Four posts carry the cast cap on top of an instrument's column. People lift the whole 25.7 kg machine by the cap's rear edge.

Requirements, with heights from the top of the column's head plate:
- The cap's underside lies at 62 mm and has an M6 thread for each post, 9.3 mm deep.
- The head plate has a socket for each post, 10.1 mm across and 2 mm deep. An M6 screw comes up through it, its tip at 10 mm.
- The posts stand 60 mm apart across and 38 mm front to back.
- The lifting hand pulls 100 mm behind their centre. Allow for four times the machine's weight.
- The posts are fitted to the cap first, and must be tightened there.
- Hidden, indoors; 2,000 a year.

Lifting behind the posts makes the rear pair pull and the front pair push. Four times the weight is 1,009 N. Each rear post then pulls with 1,009/4 + 1,009 x 100 / (2 x 38) = 1,580 N.

The post is turned from 16 mm aluminium 6061-T6, with an M6 stud as part of it. The weakest section is the relief under the stud's thread, 4.6 mm across: 1,580 / 16.6 mm² = 95 MPa, about a third of the alloy's yield strength. The broad shoulder takes the front posts' push.

At the foot, a 10 mm spigot 1.8 mm long centres the post in its socket without touching the bottom, and an M6 thread takes the screw from below. A 4.2 mm cross hole at half height takes a tommy bar, so the round post can be tightened into the cap.

The model, in CadQuery:

```python
"""Cap post."""

import math
import cadquery as cq

PITCH = {2: 0.4, 3: 0.5, 4: 0.7, 5: 0.8, 6: 1, 8: 1.25, 10: 1.5}
POST_D, POST_SPIGOT = 16, 10
CAP_Z = 510
UPRIGHT_TOP = 448
CAP_STUD = 7.7


def turned(profile, z=0):
    """A half section (r, z), revolved about z."""
    return cq.Workplane("XZ", origin=(0, 0, z)).polyline(profile).close().revolve(360, (0, 0), (0, 1))


def tapped(m, engaged, z):
    """A blind thread up from z, tapped past the screw's tip and drilled past the tap."""
    depth = engaged + 1.5 * PITCH[m] + 0.1
    drill = round(m - PITCH[m] + 0.01, 1) / 2
    end = depth + 2 * PITCH[m]
    tip = end + drill * math.tan(math.radians(20))
    return turned([(0, 0), (m / 2, 0), (m / 2, depth), (drill, depth), (drill, end), (0, tip)], z)


r, s, height = POST_D / 2, POST_SPIGOT / 2, CAP_Z - UPRIGHT_TOP
# M6 into the cap
post = turned([
    (0, -1.8), (s - 0.4, -1.8), (s, -1.4), (s, 0), (r, 0), (r, height),
    (2.3, height), (2.3, height + 1.6), (3, height + 1.6),
    (3, height + CAP_STUD - 0.7), (2.3, height + CAP_STUD), (0, height + CAP_STUD),
])
post = post.cut(cq.Workplane("YZ", origin=(0, 0, height / 2)).circle(4.2 / 2).extrude(POST_D, both=True))  # for a tommy bar
post = post.cut(tapped(6, 11.8, -1.8))

result = post
```
